The spout of a kitchen mixer turns in the tap's body on this part, and the water passes through it. Depths run down from the washer on which the spout rests.

- Washer: 32.5 mm outside, 24.3 mm inside.
- Body socket: 24 mm bore to 8.4 mm depth, narrowing to 22 mm at 10.1 mm. It ends in the water chamber at 26 mm.
- Upper bearing: two plastic half bushes, 18.1 mm bore and 8.2 mm long, locked in the body at 5 mm depth. Gate marks up to 0.5 mm high stand on their upper ends.
- Lower bearing: a slit plastic ring, 18.7 mm inside, 21.9 mm outside, 4.2 mm wide.
- Seals: three O-rings, 18.5 x 2 mm.
- Spout tube: 28 mm outside, 26 mm inside.
- Loads: 11.2 N·m of bending, 190 N of lift.
- Drinking water to 60 °C; the visible part is satin grey.
- 30,000 a year.

All the running and sealing diameters must share one axis, so the spigot is turned from CW617N brass bar with those diameters in one chucking. Drinking water calls for CW511L before sale.

The shank is 21.5 mm, 0.25 mm clear of the socket all round, so no brass touches the body. A neck 18 mm across and 8.4 mm long holds the half bushes, and its lower flank bears on them when water lifts the spout. A 0.6 mm step above the neck keeps their gate marks off the ring.

The O-ring grooves are 18.7 mm across. In the 22 mm bore they leave 1.65 mm for a 2 mm cord, a squeeze of 17.5%. The lower bearing sits below them, near the end, for the longest base. With a 14 mm bore the neck sees 11,200 / 363 = 31 MPa.

On top, a 25.8 mm lap 8 mm long enters the tube with a 0.1 mm brazing gap. The root ring coves from 31.6 mm in to the tube's 28 mm.

CAD program (FreeCAD, mm):

```python
"""Spigot."""

import math

import FreeCAD as App
import Part
from FreeCAD import Vector

BODY_H = 97
SOCKET_D = 22
SOCKET_Z = 71.2
TUBE_D, TUBE_WALL = 28, 1
RING_D, RING_H, RING_LAND, RING_COVE = 31.6, 3, 0.8, 2.5
WASHER_T = 1
WASHER_SUNK = 0.8
SPOUT_Z = BODY_H - WASHER_SUNK + WASHER_T
LAP_D, LAP_L, LEAD = TUBE_D - 2 * TUBE_WALL - 0.2, 8, 0.5  # brazed lap and lead-in
SPIGOT_D, SPIGOT_L, SPIGOT_BORE = SOCKET_D - 0.5, SPOUT_Z - SOCKET_Z, 14
NECK_D, NECK_L = 18, 9  # journal for the half bushes; its lower flank bears on them when the water lifts the spout
STEP_D, STEP_L = 19.2, 0.6  # a step atop the neck keeps the half bushes' gate marks off the root ring
JOURNAL_L, JOURNAL_AT = NECK_L - STEP_L, -(NECK_L + STEP_L) / 2
GROOVE_D, GROOVE_W, GROOVES_AT = 18.7, 2.5, (-11.5, -15, -18.5)  # for O-rings 18.5 x 2
GUIDE_W = 4.2
GUIDE_AT = -23
SPIGOT_GROOVES = [(GROOVE_D, GUIDE_AT, GUIDE_W + 0.2), *((GROOVE_D, at, GROOVE_W) for at in reversed(GROOVES_AT)),
                  (STEP_D, -NECK_L / 2, NECK_L), (NECK_D, JOURNAL_AT, JOURNAL_L)]

bore, shank, ring, tube, lap = SPIGOT_BORE / 2, SPIGOT_D / 2, RING_D / 2, TUBE_D / 2, LAP_D / 2

start, end = Vector(ring, 0, RING_LAND), Vector(tube, 0, RING_H)
chord = end - start
sagitta = RING_COVE - math.sqrt(RING_COVE**2 - (chord.Length / 2) ** 2)
middle = (start + end) * 0.5 + Vector(-chord.z, 0, chord.x) * (sagitta / chord.Length)
cove = Part.Arc(start, middle, end).toShape()

outline = Part.makePolygon([
    end,
    Vector(lap, 0, RING_H),
    Vector(lap, 0, RING_H + LAP_L - LEAD),
    Vector(lap - LEAD, 0, RING_H + LAP_L),
    Vector(bore, 0, RING_H + LAP_L),
    Vector(bore, 0, -SPIGOT_L),
    Vector(shank - LEAD, 0, -SPIGOT_L),
    Vector(shank, 0, LEAD - SPIGOT_L),
    Vector(shank, 0, 0),
    Vector(ring, 0, 0),
    start,
])
profile = Part.Face(Part.Wire([cove] + outline.Edges))
spigot = profile.revolve(Vector(0, 0, 0), Vector(0, 0, 1), 360)

for d, at, width in SPIGOT_GROOVES:
    base = Vector(0, 0, at - width / 2)
    groove = Part.makeCylinder(ring, width, base).cut(Part.makeCylinder(d / 2, width, base))
    spigot = spigot.cut(groove)

result = spigot.removeSplitter()
Part.show(result)
```
